The holding brake's friction disc must turn with the motor shaft yet slide freely along it. Please design the hub that links them.

Datum: a shoulder on the shaft, looking to the rear. Behind it the shaft is 17 mm across, with a 5 x 5 x 10 mm key sunk 3 mm deep and centred 6 mm from the shoulder; a circlip begins at 12.2 mm. The disc is a phenolic moulding between 8.6 and 12.6 mm, and its friction faces start at a diameter of 33 mm. Its bore will be moulded to suit your hub. Ahead of it is a fixed plate with a 36 mm bore, behind it an armature with a 29.5 mm bore.

The brake is slid on from the rear over a 28 mm bearing that is already on the shaft. It holds 3.4 N m; allow for 5 with a grippy lining. 5,000 a year, dry and warm.

Phenolic is weak at a few hard corners, so the torque is spread over 20 splines. A shape like that, 5,000 times a year, is cheapest pressed and sintered in steel, splines and keyway in one stroke; only the bore is ground, to 17 mm.

The splines have to let the disc pass the 28 mm bearing and stay inside its friction faces. That puts their roots at 29 mm and tips at 32.5 mm, with 15° flanks. About 2.6 mm of the disc's thickness sits on full splines. These are 1.75 mm high and touch the disc over 1.5 mm, since its bore needs 0.25 mm of room at tips and roots: 5 N m at a radius of 15.4 mm is 325 N on 78 mm², or 4 MPa.

The hub is 12 mm long, which leaves 0.2 mm of end play at the circlip and ends 0.6 mm short of the armature, whose bore it wouldn't pass. The rear ends of the splines are chamfered 0.8 mm so that the disc finds its way on, with a 0.2 mm land for the punch. The keyway's corners leave 3.4 mm of metal below the splines.

CAD program (build123d, mm):

```python
"""Brake hub."""

import math
from build123d import *

SLIP = 0.04
SPLINES, SPLINE_ROOT_D, SPLINE_TIP_D, SPLINE_ANGLE = 20, 29, 32.5, 15
HUB_L, HUB_BORE, HUB_LEAD_IN, HUB_LAND = 12, 17, 0.8, 0.2
HUB_KEY = (5, 10, 3, 2.3)  # DIN 6885: width, length, depth in the shaft and in the hub


def turned(point, angle):
    c, s = math.cos(math.radians(angle)), math.sin(math.radians(angle))
    return (point[0] * c - point[1] * s, point[0] * s + point[1] * c)


def lean(depth, angle):
    return depth * math.tan(math.radians(angle))


def keyed_bore(d, key, stock=0):
    """A bore with the keyway for a parallel key."""
    width, _, _, deep = key
    with BuildSketch() as bore:
        Circle((d - stock) / 2)
        Rectangle(d / 2 + deep, width + SLIP, align=(Align.MIN, Align.CENTER))
    return bore.sketch


def spline_outline(play=0, room=0):
    """Straight-flanked splines, as wide as their gaps at half height; play widens them, and room lifts tips and roots."""
    root, tip, middle = SPLINE_ROOT_D / 2 + room, SPLINE_TIP_D / 2 + room, (SPLINE_ROOT_D + SPLINE_TIP_D) / 4
    half = (math.pi * middle / SPLINES + play) / 2
    flank = [(r, half + lean(middle - r, SPLINE_ANGLE)) for r in (root, tip)]
    with BuildSketch() as outline:
        Polygon(*[turned(p, 360 * k / SPLINES) for k in range(SPLINES) for p in [*[(r, -y) for r, y in flank], *reversed(flank)]], align=None)
    return outline.sketch


tip, cone = SPLINE_TIP_D / 2, HUB_L - HUB_LEAD_IN
with BuildPart() as hub:
    extrude(spline_outline(), HUB_L)
    with BuildSketch(Plane.XZ):  # lead-in for the disc, with a land for the punch
        Polygon((tip - HUB_LAND, cone), (tip + 1, cone), (tip + 1, HUB_L), (tip - HUB_LAND - HUB_LEAD_IN, HUB_L), align=None)
    revolve(axis=Axis.Z, mode=Mode.SUBTRACT)
    extrude(keyed_bore(HUB_BORE, HUB_KEY), HUB_L, mode=Mode.SUBTRACT)

result = hub.part
```
